A drone carries its satellite receiver and compass on a short mast, and this foot holds the mast upright on a 2 mm plate and keeps it from turning. Measured from the plate's upper face, the mast is a 10 mm tube with an 8 mm bore that starts 4 mm up and has a 3.1 mm peg hole 10 mm up, on the side at 0 degrees; the plate has an 11.1 mm hole in the middle and three 3.4 mm holes on an 11.5 mm radius at 0, 105 and 255 degrees. The receiver's lead, with a plug 7 mm across, must pass down through it, and a grommet for an 8 mm hole, 6 mm long, then closes the way from below. It lives in rain and spray, the load is only a 40 g receiver, and 300 are made a year.

Everything but the screw holes is round, so I turn it from 6061 bar and anodise it against the spray. A spigot of 11 mm fills the plate's hole and centres the foot. The flange is 30 mm across and 5 mm thick, which gives M3 screws from below a full thread.

The three threads follow the plate's uneven spacing, so the foot fits one way only and the compass keeps its heading. The boss is 16 mm across and 16 mm high. Its 10.1 mm socket leaves room for glue round the tube and a wall of nearly 3 mm for an M3 peg screw, which enters the tube's hole.

Below the socket an 8 mm bore runs on for 6 mm. It passes the plug, takes the grommet, and leaves a shoulder for the tube to stand on.

The part in build123d (millimetres):

```python
"""Mast foot."""

import math
from build123d import *

UP = (Align.CENTER, Align.CENTER, Align.MIN)
CUT = Mode.SUBTRACT
LEAD_IN = 0.5


def sin(a):
    return math.sin(math.radians(a))


def cos(a):
    return math.cos(math.radians(a))


SHEET = 2
MAST_D = 10
MAST_BORE = 8
MAST_SEAT = 4
MAST_BOSS, MAST_SPIGOT, MAST_PEG = 16, 11, 6  # a peg so far from each end of the tube keeps the compass's heading
FOOT_SCREWS, PUCK_SCREWS = ([(r * cos(a), r * sin(a)) for a in (0, 105, 255)] for r in (11.5, 15))  # uneven, so that they fit one way only


def revolved(outside, inside=()):
    """The half section of a turned piece, from its outside and inside outlines (radius, z), both with z rising."""
    inside = inside or [(0, outside[0][1]), (0, outside[-1][1])]
    with BuildSketch(Plane.XZ) as section:
        Polygon(*outside, *reversed(inside), align=None)
    return section.sketch


FOOT_H = 16
FOOT_FLANGE = (30, 5)
MAST_FIT = MAST_D / 2 + 0.05
FOOT_OUTSIDE = [(MAST_SPIGOT / 2 - 0.3, -SHEET), (MAST_SPIGOT / 2, 0.3 - SHEET), (MAST_SPIGOT / 2, 0), (FOOT_FLANGE[0] / 2, 0), (FOOT_FLANGE[0] / 2, FOOT_FLANGE[1]),
                (MAST_BOSS / 2, FOOT_FLANGE[1]), (MAST_BOSS / 2, FOOT_H - LEAD_IN), (MAST_BOSS / 2 - LEAD_IN, FOOT_H)]
FOOT_INSIDE = [(MAST_BORE / 2, -SHEET), (MAST_BORE / 2, MAST_SEAT), (MAST_FIT, MAST_SEAT), (MAST_FIT, FOOT_H)]


def peg_hole(d, z):
    """A hole through the wall on the +x side."""
    with Locations(Location((0, 0, z), (0, 90, 0))):
        Cylinder(d / 2, MAST_BOSS, align=UP, mode=CUT)


with BuildPart() as foot:
    revolve(revolved(FOOT_OUTSIDE, FOOT_INSIDE))
    with Locations(FOOT_SCREWS):
        Hole(1.5)
    peg_hole(3, MAST_SEAT + MAST_PEG)

result = foot.part
```
